This plate is the floor of a small two-wheeled teaching robot. It carries two circuit boards above and the two motor brackets below. Datum: the plate's middle, x forward, y along the axle.

- Four frame posts stand on it at (±19.5, ±75) on washers 9 mm across, 3.2 bore, 0.8 thick. Their 3 mm studs, 8 mm long and plain for the first 3.5 mm, pass through into 2 mm tapped bracket flanges and locate the brackets.
- Bracket screws, M3: (±17.5, ±66).
- Board standoffs, M3: x = ±17.5 at y = −56, −11, 9 and 39.
- Motor leads pass in front, beyond x = 28, and the tyres begin at y = ±95.
- A hand press on the robot tilts each end with 1.9 N m, up to 0.94 N m at each post.
- Students must see the motors through it.
- Indoor use; 10 a year.

It has to be see-through and flat, with holes only, so I laser cut it from clear acrylic.

The studs set the thickness. Washer, plate and flange must fit in 8 mm, and the plain 3.5 mm must end before the flange, which allows 2.7 to 5.2 mm. I take 4 mm. If the plate alone took the 1.9 N m, the section through two screw holes would see 1,900 / (43.2 × 4² / 6) = 16 MPa, low for acrylic. Under the washers the post's moment presses with about 13 MPa.

The four stud holes are 3.2 mm, so the studs locate the brackets within 0.1 mm each way. The twelve screw holes are 3.4 mm and leave the screws free to find their threads.

The outline is 162 × 50 mm with 2 mm corners. It reaches 1.5 mm past the washers at the ends and 1 mm at the sides, and stays clear of the leads and tyres.

CAD program (build123d, mm):

```python
"""Bottom deck."""

from build123d import *

DECK_L = 162
DECK_W = 50
DECK_T = 4
DECK_CORNER = 2
STUD_HOLE = 3.2
POST_Y = 75
LOWER_POST_X = 19.5
BOLT_X, BOLT_Y = 17.5, 66
M3_CLEAR = 3.4
DRIVER_Y = -38
POWER_Y = 24
DRIVER_HOLES = [(a * BOLT_X, y) for y in (-18, 27) for a in (-1, 1)]  # clear of the bracket below
POWER_HOLES = [(a * BOLT_X, b * 15) for b in (-1, 1) for a in (-1, 1)]
SIDES = (-1, 1)
LOWER_POSTS = [(a * LOWER_POST_X, b * POST_Y) for b in SIDES for a in SIDES]
BOARD_BOLTS = [(x, y + DRIVER_Y) for x, y in DRIVER_HOLES] + [(x, y + POWER_Y) for x, y in POWER_HOLES]
BRACKET_BOLTS = [(a * BOLT_X, b * BOLT_Y) for b in SIDES for a in SIDES]

with BuildPart() as deck:
    with BuildSketch():
        RectangleRounded(DECK_W, DECK_L, DECK_CORNER)
        with Locations(*LOWER_POSTS):
            Circle(STUD_HOLE / 2, mode=Mode.SUBTRACT)
        with Locations(*BOARD_BOLTS, *BRACKET_BOLTS):
            Circle(M3_CLEAR / 2, mode=Mode.SUBTRACT)
    extrude(amount=DECK_T)

result = deck.part
```
